We need the cover of a mower's sealed body; rain reaches it. Datum: ground under the rear axle, mm.

- Tub: rim z168, wall 3 mm, its outer corners (−140,±146), (283,±146), (325,±72), radius 22; 5 mm cord in a 6 mm groove round that wall; 4.2 screws (−100/−50/50/125/225,±159), (317,±112), (338,±40), (−153,±45).
- Four posts (220,±105), (−85,±112), flange on z171: 21 mm plunger reaching z149, 21.5×1.5 O-ring on a 21.9 spigot, screws x±19. Sensors below read its magnet; their screws y±18, z143.
- Foam ring, bore 16, outside 44, seated at (12,0,224): 300 N sideways.
- Boards: screws (−104/−128,±55,196), (268,±60,165).
- Display screws (−26/−68,25/−53,210); switch cut-out 19.2×13 at (−60,46); keypad tail (−92,−14).
- Gland M12 (288,0), socket M10 (−126,90), vent (60,45).
- Sensor leads along x: (y,z) (±94,163), (−80,163).
- Inside: lift hood and cutter to z205, x109–246, |y|≤68; 42 mm motor at (134,0) to z228.
- Above: frame from z230, x≤58, open round the foam ring; below it the stop button's 25 mm washers and their screws at (−123,±24), down to z212 when pressed.

The lid seals along its whole edge and carries a glued keypad, so flatness matters most. PC-ABS shrinks little and evenly; it is injection moulded with 3 mm main walls.

The sheet rises where something stands under it: a dome to z 209, a console to z 222 for display and keys, and a turret to z 234 over the lift motor. A lip inside the tub locates the lid and keeps its edge straight between screws.

The post wells have closed 3 mm floors. The magnet is read through them, so no post opens the sealed space. The O-ring's bore is 24.3, which leaves 1.2 for a 1.5 mm ring: 20 per cent squeeze.

The foam ring sits on a hollow tower with a peg, blended into the dome at its foot because the force comes from the side. The switch panel is thinned to 2 mm for its snaps. Small forks under the lid grip the sensor leads. Their slots widen downward with the mould's draft, so a slot 2.49 mm wide at the middle of a 2.5 mm lead would let it drop out. They are 2.19 mm wide there and squeeze the lead by 0.3 mm.

The model, in build123d:

```python
"""Lid."""

import math
from build123d import *

WALL = 3  # the large mouldings
DRAFT = 1
CORNER_R, ROOT_R = 1.5, 0.8  # inside corners where two walls meet, and at the roots of bosses and thick ribs
SCREW_HOLE, SCREW_PILOT, SCREW_BOSS = 4.6, 3.3, 8.5  # thread-forming screws 4.2
SMALL_PILOT = 2.3
SMALL_BOSS = 6
POSTS = [(220, 105), (-85, 112)]  # each side
STOP_SOCKET_AT = (-126, 90)
TUB = [(-140, -146), (283, -146), (325, -72), (325, 72), (283, 146), (-140, 146)]
TUB_R = 22
RIM_Z = 168
LID_Z = 171
RIM_W = 8.5
LID_LIP = 12
LID_SCREWS = [(-100, 159, 90), (-50, 159, 90), (50, 159, 90), (125, 159, 90), (225, 159, 90), (317, 112, 30), (338, 40, 0), (-153, 45, 180)]  # x, y, and the way its ear points
PANEL_AT = (-116, 0, 196)
PANEL_HOLES = [(x, y) for x in (-55, 55) for y in (-12, 12)]
BUMP_AT = (268, 0, 165)
BUMP_HOLES = [(-60, 0), (60, 0)]
LID_RUNS = {"hall 1": (2.5, 94, 163), "hall 2": (2.5, -94, 163), "bump": (2.5, -80, 163)}
LID_FORKS = (-30, 70, 160)
HALL_HOLES = [(-18, 0), (18, 0)]
HALL_GAP = 3
DOME, DOME_Z, CONSOLE, CONSOLE_Z, TURRET_Z = (-142, 252, -73, 73), 209, (-101, -14, -64, 64), 222, 234
DISPLAY_AT, DISPLAY_BEZEL, DISPLAY_PITCH = (-47, -14), (40, 68), (42, 78)
SWITCH_PANEL = 2
SWITCH_AT, GLAND_AT, VENT_AT, TAIL_AT = (-60, 46), (288, 0), (60, 45), (-92, -14)
SPINDLE_X = 200
LEAD_X = -66
POST_WELL = 22
POST_DEPTH = 22
POST_RING_BORE = 24.3
POST_RING_DEPTH = 2.3
POST_RING_LEAD = (0.7, 20)
POST_SCREW_X = 19
BUFFER = (16, 44, 20)
PEG_D = 16.6
TOWER_X = 12
TOWER_D = 30
TOWER_Z = 224


def both(points):
    """Each plan point and its twin on the other side."""
    return [(p[0], side * p[1], *p[2:]) for p in points for side in (1, -1)]


def paired(shapes):
    return [*shapes, *(s.mirror(Plane.XZ) for s in shapes)]


def lean(height, draft=DRAFT):
    return abs(height) * math.tan(math.radians(draft))


def post(d, tip, root, at=(0, 0), draft=0.6):
    """A drafted boss or core pin along z, d across at its tip."""
    place = Plane((at[0], at[1], tip), z_dir=(0, 0, root - tip))
    return Solid.make_cone(d / 2, d / 2 + lean(root - tip, draft), abs(root - tip), place)


def pin(d, mouth, end, at=(0, 0)):
    """A core pin along z, d across at the mouth of its hole."""
    return post(d - 2 * lean(end - mouth, 0.55), end, mouth, at, 0.55)


def rod(d, z0, z1, at=(0, 0)):
    return Solid.make_cylinder(d / 2, abs(z1 - z0), Plane((at[0], at[1], min(z0, z1))))


def section(*points):
    """An upright face through (radius, z) or (x, z) corners, to revolve or extrude."""
    return Face(Wire.make_polygon([(r, 0, z) for r, z in points]))


def rounded(face, r, *corners):
    """An upright face with the corners nearest to these (radius, z) or (x, z) rounded."""
    return face.fillet_2d(r, [face.vertices().sort_by_distance((x, 0, z))[0] for x, z in corners])


def level_edges(shape, *levels):
    return [e for z in levels for e in shape.edges() if all(abs((e @ t).Z - z) < 0.001 for t in (0, 0.4, 1))]


def footed(shapes, z, r=ROOT_R):
    """Bosses, ribs or walls with a fillet where they stand on the level z or hang from it."""
    way = 1 if shapes[0].center().Z > z else -1
    slab = rod(2000, z, z - 20 * way)
    joined = slab + shapes
    return (joined.fillet(r, [e for e in level_edges(joined, z) if e.length < 6000]) - slab).solids()


def outline(points, r=0, grow=0, z=0):
    """A level outline through corner points (counter-clockwise), moved outward by grow and rounded by r + grow."""
    corners = [Vector(*p[:2], z) for p in points]
    ways = [(b - a).normalized() for a, b in zip(corners, corners[1:] + corners[:1])]
    edges, ends = [], []
    for p, a, b in zip(corners, ways[-1:] + ways[:-1], ways):
        out = Vector(a.Y + b.Y, -a.X - b.X) / (1 + a.dot(b))
        turn = a.cross(b).Z / (1 + a.dot(b))
        back = (r + math.copysign(1, turn) * grow) * abs(turn) if r else 0
        ends.append((p + out * grow - a * back, a, p + out * grow + b * back))
    for (start, way, end), following in zip(ends, ends[1:] + ends[:1]):
        edges += [Edge.make_tangent_arc(start, way, end)] if r else []
        edges.append(Edge.make_line(end, following[0]))
    return Wire(edges)


def block(points, tip, root, r=0, grow=0, draft=DRAFT):
    """A drafted prism along z that has the outline at its tip and widens toward its root."""
    return Solid.make_loft([outline(points, r, grow, tip), outline(points, r, grow + lean(root - tip, draft), root)], ruled=True)


def box(x0, x1, y0, y1):
    return [(x0, y0), (x1, y0), (x1, y1), (x0, y1)]


def rib(a, b, tip, root, t=1.6):
    """A drafted rib between two plan points."""
    a, b = Vector(*a[:2]), Vector(*b[:2])
    side = Vector(a.Y - b.Y, b.X - a.X).normalized() * t / 2
    return block([tuple(p) for p in (a - side, b - side, b + side, a + side)], tip, root, draft=0.6)


def board_screws(place, holes):
    return [tuple((place * Pos(*p)).position) for p in holes]


HANGING = Rot(180, 0, 0) * Rot(0, 0, -90)  # a board in the lid: its x runs to the left, its y forward, and its parts hang down
PANEL_PLACE, BUMP_PLACE = Pos(*PANEL_AT) * HANGING, Pos(*BUMP_AT) * HANGING


def screw_boss(at, tip, root, d=SCREW_BOSS, pilot=SCREW_PILOT):
    """A boss whose hole runs down to the wall at its root."""
    way = 1 if tip > root else -1
    return post(d, tip, root - way, at) - pin(pilot, tip + way, root - 2 * way, at)


def ear(at, tip, root, wide):
    """The web that carries a lid screw and flares out to the rim."""
    return Pos(*at[:2]) * Rot(0, 0, at[2]) * block([(-6, -wide / 2 - 7), (2.6, -0.35 * wide), (2.6, 0.35 * wide), (-6, wide / 2 + 7)], tip, root, grow=-lean(root - tip))


def fork_slots(runs, forks, mouth, play):
    """The slots in which the leads lie, open toward the level mouth."""
    return [block(box(x - 3, x + 3, y - d / 2 - play, y + d / 2 + play), z + math.copysign(d / 2 + 0.2, z - mouth), mouth) for x in forks for d, y, z in runs.values()]


def hall_places():
    """Under each post's well, with room for the plug's pins."""
    return [Pos(*p, LID_Z - POST_DEPTH - WALL - HALL_GAP) * Rot(180, 0, 90) for p in both(POSTS)]


def post_screws():
    return [(x + way * POST_SCREW_X, y) for x, y in both(POSTS) for way in (1, -1)]


def post_gland():
    """The room for the O-ring in the mouth of a post's well."""
    (lead, angle), r = POST_RING_LEAD, POST_RING_BORE / 2
    mouth = [(r, -lead), (r + lean(lead, angle), 0)]
    return Solid.revolve(rounded(section((0, -POST_RING_DEPTH), (r, -POST_RING_DEPTH), *mouth, (r + 2, 0), (r + 2, 1), (0, 1)), 0.3, *mouth), 360, Axis.Z)


def display_screws():
    return [(DISPLAY_AT[0] + a * DISPLAY_PITCH[0] / 2, DISPLAY_AT[1] + b * DISPLAY_PITCH[1] / 2) for a in (1, -1) for b in (1, -1)]


turret = box(SPINDLE_X + LEAD_X - 50, SPINDLE_X + LEAD_X + 28, -28, 28)
full = CORNER_R + WALL  # the outside of a corner; less where the keypad or the seal needs the flat
humps = [(box(*DOME), DOME_Z, RIM_Z, 16, full, CORNER_R), (box(*CONSOLE), CONSOLE_Z, DOME_Z - WALL, 8, WALL, WALL), (turret, TURRET_Z, DOME_Z - WALL, 8, full, full)]  # plan, top, foot; radii in plan, at the top and under the foot
tower, peg_top = (TOWER_X, 0), TOWER_Z + BUFFER[2] + 1
with BuildPart() as lid:
    add(block(TUB, LID_Z, RIM_Z, TUB_R, RIM_W))
    add(paired([web for p in LID_SCREWS for web in (post(SCREW_BOSS + 4, LID_Z, RIM_Z, p), ear(p, LID_Z, RIM_Z, SCREW_BOSS + 5))]))
    for plan, top, foot, r, edge, _ in humps:
        add(block(plan, top, foot + 1, r))
        fillet(lid.edges(Select.NEW), CORNER_R)
        fillet(level_edges(lid, top), edge)
    add([post(TOWER_D, TOWER_Z, DOME_Z - 1, tower, DRAFT), post(PEG_D - 0.3, peg_top, TOWER_Z - 1, tower)])  # the rear buffer's seat
    fillet(lid.edges(Select.NEW), CORNER_R)
    add(footed([rib((CONSOLE[1] - 1, 0), (turret[0][0] + 1, 0), CONSOLE_Z - WALL - 1, DOME_Z - 1, 2.4)], DOME_Z))
    for plan, top, foot, r, _, edge in humps:
        add(block(plan, top - WALL, foot - 1, r, -WALL), mode=Mode.SUBTRACT)
        fillet(lid.edges(Select.NEW), edge)
        fillet(level_edges(lid, top - WALL), CORNER_R)
    add([post(TOWER_D - 2 * WALL, TOWER_Z - WALL, DOME_Z - 5, tower, DRAFT), post(PEG_D - 2 * WALL, peg_top - WALL, DOME_Z, tower)], mode=Mode.SUBTRACT)
    fillet(level_edges(lid, TOWER_Z - WALL, peg_top - WALL), CORNER_R)
    lip = block(TUB, RIM_Z - LID_LIP, RIM_Z + 1, TUB_R, -WALL - 0.8) - block(TUB, RIM_Z + 2, RIM_Z - LID_LIP - 1, TUB_R, -WALL - 3)  # it locates the lid and keeps its edge straight between the screws
    add(lip - block(box(*DOME), RIM_Z + 2, RIM_Z - LID_LIP - 1, 16, CORNER_R - WALL + 1))
    add(Pos(SWITCH_AT) * block(box(-13, 13, -9, 9), CONSOLE_Z - SWITCH_PANEL, CONSOLE_Z - 5, 2, draft=30), mode=Mode.SUBTRACT)  # thinner where the switch snaps in
    add(paired([rib((x, DOME[3] - 0.5), (x, 140), LID_Z + 5, LID_Z - 1) for x in (-30, 40, 110, 180)]))
    add([post(POST_WELL + 4.5, LID_Z - POST_DEPTH - WALL, LID_Z - 1, p) for p in both(POSTS)])
    fillet(lid.edges(Select.NEW), CORNER_R)
    add([post(POST_WELL, LID_Z - POST_DEPTH, LID_Z + 1, p) for p in both(POSTS)], mode=Mode.SUBTRACT)
    add([Pos(*p, LID_Z) * post_gland() for p in both(POSTS)], mode=Mode.SUBTRACT)
    add([screw_boss(p, p[2], RIM_Z, SMALL_BOSS, SMALL_PILOT) for place in hall_places() for p in board_screws(place, HALL_HOLES)])
    add([screw_boss(p, p[2], DOME_Z - WALL, SMALL_BOSS, SMALL_PILOT) for p in board_screws(PANEL_PLACE, PANEL_HOLES)])
    add([post(SMALL_BOSS, tip, root, p) for p in board_screws(BUMP_PLACE, BUMP_HOLES) for tip, root in ((p[2], RIM_Z + 1), (p[2] + 11, LID_Z - 1))])
    add([pin(SMALL_PILOT, p[2] - 1, p[2] + 9, p) for p in board_screws(BUMP_PLACE, BUMP_HOLES)], mode=Mode.SUBTRACT)
    add([rib((x, y - 4), (x, y + 4), z - 4, RIM_Z + 1, 1.8) for x in LID_FORKS for _, y, z in LID_RUNS.values()])  # forks that grip the sensors' leads
    add(fork_slots(LID_RUNS, LID_FORKS, RIM_Z - LID_LIP, -0.18), mode=Mode.SUBTRACT)  # with the draft, 0.3 narrower than a lead at its middle
    add([post(SMALL_BOSS + 0.5, LID_Z - 10, LID_Z - 1, p) for p in post_screws()])
    add([pin(SMALL_PILOT, LID_Z + 1, LID_Z - 8, p) for p in post_screws()], mode=Mode.SUBTRACT)
    add([screw_boss(p, CONSOLE_Z - 12, CONSOLE_Z - WALL, SMALL_BOSS, SMALL_PILOT) for p in display_screws()])
    add([rod(SCREW_HOLE, RIM_Z, LID_Z, p) for p in both(LID_SCREWS)] + [rod(12.2, RIM_Z, LID_Z, GLAND_AT), rod(10.2, RIM_Z, LID_Z, STOP_SOCKET_AT), rod(5, DOME_Z - WALL, DOME_Z, VENT_AT)], mode=Mode.SUBTRACT)
    with BuildSketch(Plane.XY.offset(CONSOLE_Z)):
        with Locations(DISPLAY_AT):
            Rectangle(DISPLAY_BEZEL[0] - 6, DISPLAY_BEZEL[1] - 6)
        with Locations(SWITCH_AT):
            Rectangle(19.4, 13)
        with Locations(TAIL_AT):
            RectangleRounded(3, 14, 1)
    extrude(amount=-WALL, mode=Mode.SUBTRACT)

result = lid.part
```
